- Job: carries the inner end of a flat cable band that winds and unwinds like a clock spring as a robot's wrist turns through 350°, and leads its cores into the hollow wrist shaft.
- Datum: the shaft's lower end face. The shaft's bore is 10 mm and open upward.
- Around the hub is a fixed cup, 34 mm in bore, its floor 7.0 mm below the datum. The hub turns in it without touching.
- The band is four cores side by side, 5.6 mm wide and 1.4 mm thick, centred 4.0 mm below the datum. It may not bend tighter than a 7 mm radius where it winds.
- The band must not climb out of the cup.
- Load: only the band's light pull. Dry, indoors.
- Eight a year.

The band's bending limit sets the barrel. At 14 mm across, the first turn lies at a radius of about 7.75 mm. The barrel ends 6.5 mm below the shaft's face, so it clears the cup's floor by 0.5 mm.

One side of the barrel is cut open, a little more than a quarter. The band's end turns in there, its cores go up the 8 mm bore, and the pocket is potted.

Above the barrel a flange 33 mm across and 1 mm thick closes the cup with 0.5 mm to spare all round, so the band cannot climb out. A spigot 9.9 mm across and 6 mm long is bonded into the shaft's bore. Its wall is 0.95 mm, enough for a part that carries almost no load.

Barrel, open pocket, thin flange and spigot print in one piece in nylon, with no tooling for eight a year.

CAD program (CadQuery, mm):

```python
"""Bus hub. z runs up the shaft's axis; the shaft's lower end face, the brief's datum, lies at z = -111."""

import cadquery as cq

CORE_D = 1.4
CUP_BORE = 34
BAND_Z = -115
BUS_HUB_D, BUS_HUB_BORE, BUS_HUB_SPIGOT = 14, 8, 6
BRIDGE_Z0 = -104
BREAK = 0.3
SLIP = 0.05

SHAFT_END = BRIDGE_Z0 - 7
SHAFT_BORE = 10
BAND_Z0, BAND_Z1 = (BAND_Z + side * (2 * CORE_D + 0.2) for side in (-1, 1))  # the room for the clock spring's four cores

foot, top = BAND_Z0 + 0.5, SHAFT_END + BUS_HUB_SPIGOT
hub_r, bore_r = BUS_HUB_D / 2, BUS_HUB_BORE / 2
flange_r = (CUP_BORE - 1) / 2
spigot_r = SHAFT_BORE / 2 - SLIP

hub = (
    cq.Workplane("XZ")
    .polyline([
        (hub_r - BREAK, foot),
        (hub_r, foot + BREAK),
        (hub_r, BAND_Z1),
        # the thin flange, whose edges get no chamfer
        (flange_r, BAND_Z1),
        (flange_r, SHAFT_END),
        (spigot_r, SHAFT_END),
        (spigot_r, top - BREAK),
        (spigot_r - BREAK, top),
        # the bore
        (bore_r + BREAK, top),
        (bore_r, top - BREAK),
        (bore_r, foot + BREAK),
        (bore_r + BREAK, foot),
    ])
    .close()
    .revolve(360, (0, 0, 0), (0, 1, 0))
)

notch = cq.Workplane("XY", origin=(-2.5, 0, foot)).box(
    BUS_HUB_D + 2.5, BUS_HUB_D, BAND_Z1 - foot, centered=False
)

result = hub.cut(notch)
```
